On a laboratory chiller, each hose nozzle turns in a socket that stands on a steel rail and leads the liquid to an inner hose. Datum: the rail's top face, on the nozzle's axis, mm.

- Rail: 1.5 thick, hole Ø21.3 with two flats 16.8 apart. A nut M16 × 1.5 from below. The socket must not turn.
- Nozzle: stem Ø10, its end 19.5 up, turning without a stop by hand. Seals: two O-rings 10 × 1.5.
- A retaining ring on the stem rests on the socket, 40 up. A collar Ø24, thread M18 × 1.5, seats at 26.5 and traps it.
- Cover: hole Ø24.6, top face 18 up; it lifts off over the socket.
- Foam gasket on the rail: bore 23, stretched on.
- Inner hose: bore 11 or 12, overlap 18.
- A caught hose pulls 100 N sideways, 91 up.
- Water with glycol, −15 to 25 °C, 0.2 bar.
- 4,000 a year.

Sealing a stem that turns depends on a true bore, so I turn the socket from acetal bar and cut the stem's bore and both seal grooves in one chucking. Acetal slides well on steel and stands water and glycol.

The bore is 10.2 mm, 0.1 mm clear of the stem all round. Grooves of 12.4 mm leave 1.2 mm for a 1.5 mm cord, a squeeze of 20%. They lie 11 mm apart. The collar's thread relief falls between them, so it does not thin the wall behind a groove.

The 24 mm body passes the cover's hole with 0.3 mm to spare. Below it, two flats 16.5 mm apart key it in the rail. They are 1.3 mm long, less than the sheet, so the nut clamps steel. A tail of 12 mm with two barbs takes the hose.

The neck under the flats is 14 mm with an 8 mm bore. If it took the whole pull, it would see 100 × 92.5 / 241 = 38 MPa, over half of acetal's strength. The cover's hole catches the body if it leans further.

The 8 mm bore runs on through the disc that carries the flats. A plain disc would close it with a web 1.3 mm thick, just below the rail's top face, and the socket would pass no liquid.

CAD program (build123d, mm):

```python
"""Socket. The origin is on its axis, level with the cover's top face, 18 above the rail's top face.
RAIL_Z (the rail's underside) and DECK_Z (the cover's top face) are heights from the floor."""

from build123d import *

PLATE = 1.5
RAIL_Z = 510.5
DECK_Z = 530
SOCKET_D = 24
SOCKET_FLANGE = 8.5
SOCKET_TOP = 22
SOCKET_NECK = 30
SOCKET_TAIL = 50
SOCKET_BORE = 8
STEM_BORE = 10.2
SOCKET_FOOT = DECK_Z - RAIL_Z - PLATE
FLATS_D, FLATS_W, FLATS_H = 21, 16.5, 1.3  # two flats key each socket in the rail
COLLAR_THREAD = 18
SOCKET_THREAD = 16
RELIEF = 2.5
GLANDS = (5, 16)
GLAND_D = 12.4
GLAND_W = 2
SPIGOT_D = 12


def turned(*profile):
    """A round body from its (radius, z) profile."""
    with BuildPart() as body:
        with BuildSketch(Plane.XZ):
            Polygon(*profile, align=None)
        revolve(axis=Axis.Z)
    return body.part


def ring(outside, bore, height):
    return turned((bore / 2, 0), (outside / 2, 0), (outside / 2, height), (bore / 2, height))


def barbed(d, tip):
    """The profile of a hose tail that points down, from its tip upward: two barbs 0.5 high."""
    return [(d / 2 + r, tip + z) for r, z in ((-0.3, 0), (0.5, 5), (0.5, 5.5), (0, 5.5), (0, 6.5), (0.5, 10), (0.5, 10.5), (0, 10.5))]


def flats_outline(play=0):
    with BuildSketch() as outline:
        Circle(FLATS_D / 2 + play)
        Rectangle(SOCKET_D, FLATS_W + 2 * play, mode=Mode.INTERSECT)
    return outline.sketch


low, high = SOCKET_THREAD / 2, COLLAR_THREAD / 2
with BuildPart() as socket:
    add(turned((SOCKET_BORE / 2, -SOCKET_TAIL), *barbed(SPIGOT_D, -SOCKET_TAIL), (SPIGOT_D / 2, -SOCKET_NECK),
               (low - 1, -SOCKET_NECK), (low, 1 - SOCKET_NECK), (low, -SOCKET_FOOT), (SOCKET_D / 2, -SOCKET_FOOT),
               (SOCKET_D / 2, SOCKET_FLANGE), (high, SOCKET_FLANGE), (high, SOCKET_TOP - 1), (high - 1, SOCKET_TOP),
               (STEM_BORE / 2, SOCKET_TOP), (STEM_BORE / 2, 1), (SOCKET_BORE / 2, 1)))
    with BuildSketch(Plane.XY.offset(-SOCKET_FOOT)):
        add(flats_outline())
        Circle(SOCKET_BORE / 2, mode=Mode.SUBTRACT)  # keeps the bore open
    extrude(amount=-FLATS_H)
    for d, z in ((SOCKET_THREAD, -SOCKET_FOOT - FLATS_H - RELIEF), (COLLAR_THREAD, SOCKET_FLANGE)):  # thread reliefs
        with Locations((0, 0, z)):
            add(ring(d + 2, d - 2, RELIEF), mode=Mode.SUBTRACT)
    with Locations(*[(0, 0, z) for z in GLANDS]):
        Cylinder(GLAND_D / 2, GLAND_W, mode=Mode.SUBTRACT)

result = socket.part
```
